Upper deck of a delivery robot's cabinet. It carries two door drives, electronics and the top cover. 400 a year.

Datum: cabinet centre; x forward, y to each side, mm.
- Surrounding covers, inside: 504 × 410, corners R97 front, R77 rear.
- Door pivots (−180, ±172), bushes Ø12; each drive gives up to 2.5 N m.
- Bolts Ø6 (−208, ±34); M8×1 sensors (−207, ±53).
- M3 units: drives (−180, ±192), (−163, ±132), (−197, ±132); bolts (−194, ±28), (−194, ±40); locks (−237, ±14); door board (−155 and −95, ±45); computer (15 and 125, ±42).
- Top cover's pillars, M3 from below: (−150, ±150), (20, ±150), (188, ±110).
- Cabin, M5: (−125, ±193), (140, ±193). Covers, M4, adjustable: (±65, ±194), (240, ±90).
- Cables up to Ø4, plugs already on, at most three in each slit grommet 14 × 10: (−95, ±193); front bundle, in a grommet of bore Ø19: (231, 0).
- Hex key to camera screws below: (232, ±22).

Almost everything here is a hole in one plane, so the part is a flat laser-cut plate. The bush seats are reamed and the threads tapped in a jig afterwards.

3 mm of 6061-T6 gives an M3 screw six turns of thread (3 / 0.5). The units then screw straight into the deck without nuts. The outline stays 0.6 mm inside the covers.

The M4 cover screws pass through 5.5 mm holes, which leave them 0.75 mm any way to even out the covers' seams. Inward, the cabin's walls stop the side covers after 0.5 mm and the front cover after 0.3 mm. The cables come with plugs on and could not be threaded through a closed hole. Their 14 mm holes therefore open to the edge through a 5 mm throat.

The front bundle has a 24 mm hole for a grommet, and 8 mm holes admit the hex key. Two windows of 110 × 80 mm take out about 0.14 kg high in the robot.

The part in build123d (millimetres):

```python
"""Top deck. x and y start at the cabinet's centre, but z starts at the floor: the plate lies from z = 973 to 976."""

import math
from build123d import *

NOSE = 255
CORNER_HALF = 205
CABIN_HALF = 208
CORNERS = {1: (157.5, 100), -1: (175, 80)}  # front and rear: x of the centre, radius
WAIST_Z = 335
BROW_Z = 969
MID_Z = (WAIST_Z + BROW_Z) / 2
BLOCK_SCREW_X = 240
FRONT_BLOCK_Y = 90
RIB_SCREW = (65, 194)
PANEL_SCREW_HOLE = 5.5
CAMERA_SCREW_Y = 22
GROMMET_HOLE = 24
FLOOR_Z, FLOOR_T, FLOOR_INSET = 331, 3, 3.6
CABIN_REACH = MID_Z - FLOOR_Z
UPRIGHT_X = (-125, 140)
UPRIGHT_SCREW_Y = 193
TOP_WINDOW, TOP_WINDOW_AT, KEY_HOLE_D, KEY_HOLE_AT = (110, 80), (100, 115), 8, (232, CAMERA_SCREW_Y)
RISER_AT = (-95, 193)
RISER_HOLE = 14
RISER_THROAT = 5
FRONT_WAY = (231, 0)
PILLAR_AT = [(x, side * y) for x, y in ((-150, 150), (20, 150), (188, 110)) for side in (1, -1)]
DOOR_BOARD_AT = (-125, 0)
DOOR_BOARD_SCREW = (30, 45)
DISPLAY_PC_AT = (70, 0)
DISPLAY_PC_SCREW = (55, 42)
HINGE = (-180, 172)
SENSOR_AT = (-207, 53)
BOLT_AT = (-208, 34)
BOLT_D = 6
BOLT_SCREW = (14, 6)
LOCK_SCREW = (-237, 14)
HUB_BUSH_D = 12
MOTOR_PLATE_SCREWS = [(-20, 0), (40, 17), (40, -17)]
CLEAR = {3: 3.4, 4: 4.5, 5: 5.5, 6: 6.6, 8: 9, 10: 11}
SENSOR_THREAD = (8, 1)


def pair(x, y):
    return [(x, y), (x, -y)]


def four(x, y):
    return pair(x, y) + pair(-x, y)


def about(centre, points):
    return [(centre[0] + x, centre[1] + y) for x, y in points]


UPRIGHT_SCREW_AT = [at for x in UPRIGHT_X for at in pair(x, UPRIGHT_SCREW_Y)]
PANEL_SCREW_AT = four(*RIB_SCREW) + pair(BLOCK_SCREW_X, FRONT_BLOCK_Y)
MOTOR_PLATE_SCREW_AT = [(HINGE[0] + y, side * (HINGE[1] - x)) for side in (1, -1) for x, y in MOTOR_PLATE_SCREWS]
BOLT_SCREW_AT = [at for bolt in pair(*BOLT_AT) for at in about(bolt, pair(*BOLT_SCREW))]
DOOR_BOARD_HOLES = four(*DOOR_BOARD_SCREW)
DISPLAY_SCREW_AT = about(DISPLAY_PC_AT, four(*DISPLAY_PC_SCREW))
DOOR_DECK_TAPS = MOTOR_PLATE_SCREW_AT + BOLT_SCREW_AT + pair(*LOCK_SCREW) + about(DOOR_BOARD_AT, DOOR_BOARD_HOLES)  # M3


def end_edges(way, half, inset, draft=0):
    """The front or rear half of the plan: a crowned side, a corner and a flat end, mirrored about the centre line."""
    x, radius = CORNERS[way]
    y, radius, top, lean = CORNER_HALF - radius, radius - inset, half - inset, math.radians(draft)
    run, rise = x * math.cos(lean) + (top - y) * math.sin(lean), (top - y) * math.cos(lean) - x * math.sin(lean)
    first, last = lean + 2 * math.atan((rise - radius) / run), math.asin(min((NOSE - inset - x) / radius, 1))
    a, b, c = (Vector(way * (x + radius * math.sin(turn)), y + radius * math.cos(turn)) for turn in (first, (first + last) / 2, last))
    left = [Edge.make_tangent_arc((0, top), (way * math.cos(lean), -math.sin(lean)), a), Edge.make_three_point_arc(a, b, c)]
    return [*left, Edge.make_line(c, (c.X, -c.Y)), *(edge.mirror(Plane.XZ) for edge in left[::-1])]


def plan(half, inset, z=0, draft=0):
    """The whole plan of the skin at that half width, inset all round, lying at z."""
    face = Face(Wire(end_edges(1, half, inset, draft) + end_edges(-1, half, inset, draft)))
    return Pos(Z=z) * (face if face.normal_at().Z > 0 else -face)


def holes(d, points):
    """Round holes in the sketch that is being drawn."""
    with Locations(*points):
        Circle(d / 2, mode=Mode.SUBTRACT)


def deck_outline(bolt_hole):
    """The deck's outline with the seats for two door drives, the holes for the cabin's and the covers' screws, and open notches in which the side cables are laid with their plugs on."""
    with BuildSketch() as outline:
        add(plan(CABIN_HALF, FLOOR_INSET))
        holes(HUB_BUSH_D, pair(*HINGE))
        holes(bolt_hole, pair(*BOLT_AT))
        holes(3, DOOR_DECK_TAPS)
        holes(SENSOR_THREAD[0], pair(*SENSOR_AT))
        holes(CLEAR[5], UPRIGHT_SCREW_AT)
        holes(PANEL_SCREW_HOLE, PANEL_SCREW_AT)
        holes(RISER_HOLE, pair(*RISER_AT))
        with Locations(*pair(RISER_AT[0], RISER_AT[1] + RISER_HOLE / 2)):
            Rectangle(RISER_THROAT, RISER_HOLE, mode=Mode.SUBTRACT)
    return outline.sketch


with BuildPart() as deck:
    with BuildSketch(Plane.XY.offset(MID_Z + CABIN_REACH)):
        add(deck_outline(BOLT_D + 1))
        holes(3, DISPLAY_SCREW_AT)
        holes(CLEAR[3], PILLAR_AT)
        holes(GROMMET_HOLE, [FRONT_WAY])
        holes(KEY_HOLE_D, pair(*KEY_HOLE_AT))  # for a hex key to the upper camera's screws
        with Locations(*pair(*TOP_WINDOW_AT)):
            RectangleRounded(*TOP_WINDOW, 20, mode=Mode.SUBTRACT)
    extrude(amount=FLOOR_T)

result = deck.part
```
